This side wall of a robot's turret holds the outer end of the shoulder axis, and one pivot of a spring unit behind it.

Positions are from the shoulder axis; depths are outward from the mounting plane.

- Turret foot, 30 mm thick, its top 230 mm below the axis: clearance holes for eight M16 screws from inside, at 147, 257, 382 and 492 behind and at 250 and 292 below. Two 12 mm dowels, 202 and 437 behind, 270 below; their holes are reamed through foot and wall together, once the shoulder bearing has centred the wall.
- Shoulder pin: 80 H7, guided from 0 to 54; flange outside, eight M10 on a 118 circle.
- Spring pivot: 637 behind, 20 below; 55 H7 over 45 mm, flange at depth 19, four M8 on a 78 circle.
- The arm swings 11 mm inside the plane, and a screw head on it 3 mm inside; at the pivot, 30 mm inside is free.
- Loads: 13 kN steady and 40 kN in braking at the shoulder, 15.4 kN at the pivot.
- 300 a year, painted.

The two bores lie 637 mm apart and must stay in line with their partners across the turret, so stiffness decides. Ductile iron, sand-cast flat, gives it cheaply at this volume. Both sides are milled on the gantry machine.

The plate is 54 mm thick, as the shoulder pin needs. A pocket in its inner side leaves a 22 mm skin inside a full-depth rim. The shoulder lies 318 mm ahead of the middle of the section just above the foot and 215 mm over it, so the braking load has a lever of up to 384 mm. Even if that skin alone carried it, the bending stress there would be 40 kN × 384 mm / (22 × 400² / 6) = 26 MPa, and the direct stress adds less than 5 MPa.

At the spring pivot the outer face is recessed to depth 19, and a boss reaches 26 mm inward, which makes up the 45 mm of bore. It stays 4 mm short of the free space's end.

The M16 threads are blind, 27 mm deep, so the outside stays closed there. The rim has 1.2° of draft and the pocket 8°. There is also a 116 mm window, and outside there are six M8 threads on raised pads.

The part in FreeCAD (millimetres):

```python
"""Left cheek: x runs outward, y back and z up.

The mounting plane is x = 341; the shoulder axis lies at y = -312, z = 670.
"""

import FreeCAD as App
import Part
from FreeCAD import Vector
from math import cos, radians, sin, tan

J2_FORWARD, J2_HEIGHT = 312, 670
OUTWARD = Vector(1, 0, 0)
PITCH = {3: 0.5, 4: 0.7, 5: 0.8, 6: 1, 8: 1.25, 10: 1.5, 12: 1.75, 16: 2, 20: 2.5}
TAP_DRILL = {3: 2.5, 4: 3.3, 5: 4.2, 6: 5, 8: 6.8, 10: 8.5, 12: 10.2, 16: 14, 20: 17.5}
LEAD_IN = 0.5
DRAFT = 1.2
DRILL_POINT = 0.3  # of the diameter, at 118 degrees


def polar(radius, angles, centre=(0, 0)):
    return [(centre[0] + radius * cos(radians(a)), centre[1] + radius * sin(radians(a))) for a in angles]


def ring(diameter, count, start=0, centre=(0, 0)):
    return polar(diameter / 2, [start + 360 * k / count for k in range(count)], centre)


def oblong(u0, u1, v0, v1, radius=0):
    return [(u0, v0, radius), (u1, v0, radius), (u1, v1, radius), (u0, v1, radius)]


DECK = 342
LEFT_CHEEK = (341, 395)
DECK_Y = (-197, 212)
J2_AT = (-J2_FORWARD, J2_HEIGHT)
SUPPORT_POINTS, SUPPORT_PIN = ring(118, 8, 22.5, J2_AT), (150, 15, 80)
PIN_WINDOW = ((-176, 655), 116)
TRUNNION_Y = 325
BALANCER_Z = 650
TRUNNION = (TRUNNION_Y, BALANCER_Z)
TRUNNION_FACES, TRUNNION_WALL, TRUNNION_BORE, TRUNNION_CIRCLE = (-100, 360), 45, 55, 78
TRUNNION_RECESS = [(450, 520), (330, 520), (168, 650, 108), (330, 790), (450, 790)]
LEFT_CHEEK_OUTLINE = [(DECK_Y[1], DECK), (DECK_Y[0], DECK), (DECK_Y[0], 450, 60), (-292, 586), (-392, 600, 70), (-392, 722, 50), (-292, 780, 30),
                      (270, 780, 60), (405, 715, 60), (405, 590, 60), (305, 572, 40), (DECK_Y[1], 500, 40)]
LEFT_CHEEK_POCKET = [(180, 455, 25), (-165, 455, 25), (-165, 550, 25), (-85, 590, 25), (-85, 748, 25), (180, 748, 25)]


def outline(corners, x, inset=0):
    """A polygon of (y, z) at level x, moved inward by inset; a third number rounds that corner."""
    if sum(corners[k - 1][0] * c[1] - corners[k - 1][1] * c[0] for k, c in enumerate(corners)) < 0:
        corners = corners[::-1]
    points = [Vector(x, c[0], c[1]) for c in corners]
    path = []
    for k, (u, v, *radius) in enumerate(corners):
        before = (points[k] - points[k - 1]).normalize()
        after = (points[(k + 1) % len(points)] - points[k]).normalize()
        n1, n2 = OUTWARD.cross(before), OUTWARD.cross(after)
        mitre = (n1 + n2) * (1 / (1 + n1.dot(n2)))
        corner = points[k] + mitre * inset
        if radius and radius[0]:
            turn = 1 if before.cross(after).dot(OUTWARD) > 0 else -1  # -1 at an inside corner
            r = radius[0] - turn * inset
            centre = corner + mitre * (turn * r)
            middle = centre + (corner - centre).normalize() * r
            path.append((centre - n1 * (turn * r), middle, centre - n2 * (turn * r)))
        else:
            path.append((corner,))
    edges = []
    for k, bend in enumerate(path):
        edges.append(Part.LineSegment(path[k - 1][-1], bend[0]).toShape())
        if len(bend) == 3:
            edges.append(Part.Arc(*bend).toShape())
    return Part.Wire(edges)


def slab(corners, start, end, draft):
    """An outline extruded between two levels; it narrows toward the end."""
    inset = abs(end - start) * tan(radians(draft))
    return Part.makeLoft([outline(corners, start), outline(corners, end, inset)], True, True)


def turned(profile, centre):
    """A profile of (radius, level) revolved about an axis along x."""
    y, z = centre
    points = [Vector(level, y + radius, z) for radius, level in profile]
    face = Part.Face(Part.makePolygon(points + points[:1]))
    return face.revolve(Vector(0, y, z), OUTWARD, 360)


def bore(d, mouth, floor, centre):
    """A machined seat with a lead-in at its mouth."""
    inward = LEAD_IN if floor > mouth else -LEAD_IN
    return turned([(0, mouth), (d / 2 + LEAD_IN, mouth), (d / 2, mouth + inward), (d / 2, floor), (0, floor)], centre)


def drill(level, out, points, d, depth, kind="drill"):
    """Cutters for a pattern of holes; out is the way their mouths face along x."""
    r = d / 2
    profile = [(0, 0), (r, 0), (r, depth)]
    if kind == "drill":
        profile.append((0, depth))
    else:
        core = TAP_DRILL[d] / 2 if kind == "blind tap" else r - 0.1
        deep = depth + (2.5 * PITCH[d] if kind == "blind tap" else 1)  # how deep the drill's full diameter goes
        profile += [(core, depth), (core, deep), (0, deep + 2 * core * DRILL_POINT)]
    return [turned([(radius, level - out * down) for radius, down in profile], point) for point in points]


TRUNNION_POINTS = ring(TRUNNION_CIRCLE, 4, 45, TRUNNION)
CHEEK_POINTS = [(y, z) for y in (-165, -55, 70, 180) for z in (378, 420)]
CHEEK_PINS = [(-110, 400), (125, 400)]
CHEEK_PADS = [(-105, 420), (-108, 516), (-90, 612), (-90, 648)]

inner, outer = LEFT_CHEEK
trunnion_end = TRUNNION_FACES[1] - TRUNNION_WALL

cheek = slab(LEFT_CHEEK_OUTLINE, outer - 8, inner, DRAFT)
cheek = cheek.fuse(slab(LEFT_CHEEK_OUTLINE, outer - 8, outer, 40))
cheek = cheek.cut(slab(LEFT_CHEEK_POCKET, inner, outer - 22, 8))

bosses = [Part.makeCone(54, 60, inner - trunnion_end, Vector(trunnion_end, *TRUNNION), OUTWARD)]
for centre in CHEEK_PADS:
    bosses.append(Part.makeCone(15, 12, 4, Vector(outer, *centre), OUTWARD))
bosses.append(slab(oblong(174, 218, 684, 768, 21), outer, outer + 4, 10))
cheek = cheek.multiFuse(bosses).removeSplitter()

cheek = cheek.cut(slab(TRUNNION_RECESS, outer, TRUNNION_FACES[1], 16))
cheek = cheek.cut(Part.makeCylinder(PIN_WINDOW[1] / 2, outer - inner, Vector(inner, *PIN_WINDOW[0]), OUTWARD))
cheek = cheek.cut(bore(SUPPORT_PIN[2], outer, inner, J2_AT))
cheek = cheek.cut(bore(TRUNNION_BORE, TRUNNION_FACES[1], trunnion_end, TRUNNION))

holes = drill(outer, 1, [(-130, 480), (150, 480), (-55, 720), (150, 720)], 8, 22)
holes += drill(inner, -1, CHEEK_POINTS, 16, 27, "blind tap")
holes += drill(inner, -1, CHEEK_PINS, 12, 22, "ream")
holes += drill(outer, 1, SUPPORT_POINTS, 10, 18, "blind tap")
holes += drill(TRUNNION_FACES[1], 1, TRUNNION_POINTS, 8, 17, "blind tap")
holes += drill(outer + 4, 1, [*CHEEK_PADS, (196, 708), (196, 744)], 8, 12, "blind tap")

result = cheek.cut(holes)
Part.show(result)
```
